So that 0.5 ml microtubes, which need a hole of 8.1 mm, can be spun in a rotor made for 1.5 ml ones, each of its eight places gets a loose adapter. The rotor's hole is 11.0 mm across, opens to 12 mm at its top, and has a flat seat there of 13.4 mm. A filled tube of 1.1 g pulls with about 20 N at 7000 rpm, the adapters must weigh alike to keep the rotor balanced, they are washed and wiped with ethanol, and 160,000 are needed a year.

At 160,000 a year a multi-cavity mould is the clear choice. Polypropylene stands washing and ethanol, and the load is small: 20 N on the ring between 12 and 13 mm is 20 / 19.6 = 1 MPa, and the sleeve's own 0.6 g adds less than half as much again.

The sleeve hangs by a flange 13 mm across and 1.2 mm thick. Its body is 10.8 mm under the flange and tapers slightly down its 16 mm length, with a chamfered end that finds the hole.

The bore is narrowest, 8.1 mm, 2 mm below the top. From there it widens both ways: to 8.4 mm at the open lower end, and upward to a 9.1 mm lead-in. Two core pins meet at this waist, so both draw out freely. The shape is fully round, which keeps each sleeve's mass centred however it is turned in its hole.

CAD program (CadQuery, mm):

```python
"""Half ml adapter."""

import cadquery as cq

TUBE_D = 10.8
RIM_D = 13
RIM_T = 1.2
ADAPTER_L = 16
bore = [(4.55, 0), (4.1, -0.5), (4.05, -2), (4.2, -ADAPTER_L)]

sleeve = (
    cq.Workplane("XZ")
    .polyline(
        bore
        + [
            (TUBE_D / 2 - 0.5, -ADAPTER_L),
            (TUBE_D / 2 - 0.15, 1 - ADAPTER_L),
            (TUBE_D / 2, -RIM_T),
            (RIM_D / 2, -RIM_T),
            (RIM_D / 2, 0),
        ]
    )
    .close()
    .revolve(360, (0, 0, 0), (0, 1, 0))
)

result = sleeve
```
